I need a corner post for a bench press. Take heights from its bottom end, and widths from the corner between its front and outer side faces. On the front face, all 20 mm in from that corner, it takes an M10 bolt for a spreader at 32 mm, a 14 mm bed pin at either 95 or 157 mm, an M10 bolt for the lower crossbeam at 257 mm and an M12 bolt for the strap and the upper crossbeam at 313 mm. The strap lies flat on the front and bends inward 24 mm above its bolt.

The post stands in the inside corner of a steel angle foot with a 3.5 mm root radius. An M10 bolt joins them through the side face, 11 mm up and 27 mm back from the front. The next post begins 42 mm behind the front face.

At worst the pin pulls down and the strap up with 16.6 kN; the upper crossbeam takes the sideways pull. Damp workshop. 8,000 a year.

Bolts on two faces at right angles suit a stock angle, sawn to length and drilled in one jig. I take 40 x 40 x 4 mm: the front holes fall in the middle of the leg, and the side leg stops 2 mm short of the next post.

Bearing in the holes settles the steel. The M12 bolt presses with 16.6 kN on 12 x 4 mm, or 346 MPa, which would crush S235, so the post is S355. Beside the 15 mm pin hole 244 mm² is left, a mean of 68 MPa.

Bolt holes are 11 and 13 mm, and the pin holes 15 mm so that the pin slides in by hand. At 332 mm long, the post ends 19 mm above the strap bolt, below the strap's bend. A 2.5 mm bevel along the bottom of the side leg lets it sit in the foot's root radius to within 0.2 mm. Powder coat keeps off the damp.

CAD program (CadQuery, mm):

```python
"""Left upright."""

import cadquery as cq

METRIC = {6: (6.6, 10, 4, 5.2, 6.4, 12, 1.6), 10: (11, 16, 6.4, 8.4, 10.5, 20, 2), 12: (13, 18, 7.5, 10.8, 13, 24, 2.5)}
clear = {size: row[0] for size, row in METRIC.items()}
foot_t = 3
foot_bolt_y = 14
foot_bolt_z = 14
root_chamfer = 2.5
post_len = 332
post_leg = 40
post_t = 4
post_y = 41
upper_z, lower_z, pin_z, pin_pitch = 316, 260, 98, 62
spreader_z = 35
pin_hole = 15
upright_holes = [(upper_z, clear[12]), (lower_z, clear[10]), (pin_z + pin_pitch, pin_hole), (pin_z, pin_hole), (spreader_z, clear[10])]


def angle_bar(plane, leg, wall, length):
    """Stock angle with its heel on the plane's z axis."""
    return (
        cq.Workplane(plane)
        .polyline([(0, 0), (leg, 0), (leg, wall), (wall, wall), (wall, leg), (0, leg)])
        .close()
        .extrude(length)
    )


def cross_holes(plane, d, *places):
    """Through holes square to a plane of the piece in hand."""
    return cq.Workplane(plane).pushPoints(places).circle(d / 2).extrude(100, both=True)


upright = angle_bar("XY", post_leg, post_t, post_len)
upright = upright.cut(
    cq.Workplane("XZ")
    .polyline([(0, 0), (root_chamfer, 0), (0, root_chamfer)])
    .close()
    .extrude(-post_leg)
)
for z, d in upright_holes:
    upright = upright.cut(cross_holes("XZ", d, (post_leg / 2, z - foot_t)))
upright = upright.cut(cross_holes("YZ", clear[10], (post_y - foot_bolt_y, foot_bolt_z - foot_t)))

result = upright
```
